Stainless rods of 39.94 mm slide through aluminium blocks in a subsea pipe saw and its clamps, at up to 50 mm/s, in sea water and silt. A bush in each end of a block guides the rod; 48 are needed a year. From the block's end face: the bore is 46 mm and runs right through, and two M5 threads, 10 deep, lie opposite each other on a 58 mm circle. The side load reaches 3 kN. At the end of the saw's travel a flat crossbar lands on the bush's outer face. Grease does not stay, and worn bushes are changed on deck.

With no grease and silt about, I choose acetal: it slides on stainless steel when wet and does not corrode. Bronze would also run, but it would set up a galvanic pair with the aluminium block.

The sleeve is 45 mm long. That gives 3,000 N / (40 × 45 mm²) = 1.7 MPa, low for acetal at this speed. Acetal swells in water, so the bore is 40.25 mm, 0.31 over the rod, and the outside is 45.9, 0.1 under its seat.

A press fit would loosen as the plastic creeps. A flange, 72 mm across and 10 thick, is held by two M5 screws instead, and a worn bush comes out with a hand key. Their heads lie in pockets 5.5 mm deep, below the surface, so the crossbar lands on plastic and not on screws. It is turned from tube; 48 a year do not pay for a mould.

CAD program (CadQuery, mm):

```python
"""Guide bush."""

import cadquery as cq

LEAD_IN = 1
CLEAR = {3: 3.4, 4: 4.5, 5: 5.5, 6: 6.6, 8: 9, 10: 11, 12: 13.5, 16: 17.5, 20: 21}
ROD_D, SLEEVE_D, SLEEVE_L, SLEEVE_FLANGE = 40, 46, 45, (72, 10)
SLEEVE_PLAY, SLEEVE_SCREW_R, SLEEVE_SEAT = (0.25, 0.1), 29, (9.5, 5.5)  # acetal swells and creeps in water: play inside and outside, and two sunk screws


def bush_profile(bore, outside, length, flange_d, flange_t):
    """The flange lies above z = 0, the sleeve below."""
    r, o = bore / 2, outside / 2
    return [(r, flange_t - 0.5), (r + 0.5, flange_t), (flange_d / 2, flange_t), (flange_d / 2, 0), (o, 0), (o, LEAD_IN - length), (o - 0.5, -length), (r + 0.5, -length), (r, 0.5 - length)]


SLEEVE = bush_profile(ROD_D + SLEEVE_PLAY[0], SLEEVE_D - SLEEVE_PLAY[1], SLEEVE_L, *SLEEVE_FLANGE)

bush = (
    cq.Workplane("XZ")
    .polyline(SLEEVE)
    .close()
    .revolve(360, (0, 0, 0), (0, 1, 0))
    .faces(">Z")
    .workplane(origin=(0, 0, SLEEVE_FLANGE[1]))
    .polarArray(SLEEVE_SCREW_R, 45, 360, 2)
    .cboreHole(CLEAR[5], *SLEEVE_SEAT)
)

result = bush
```
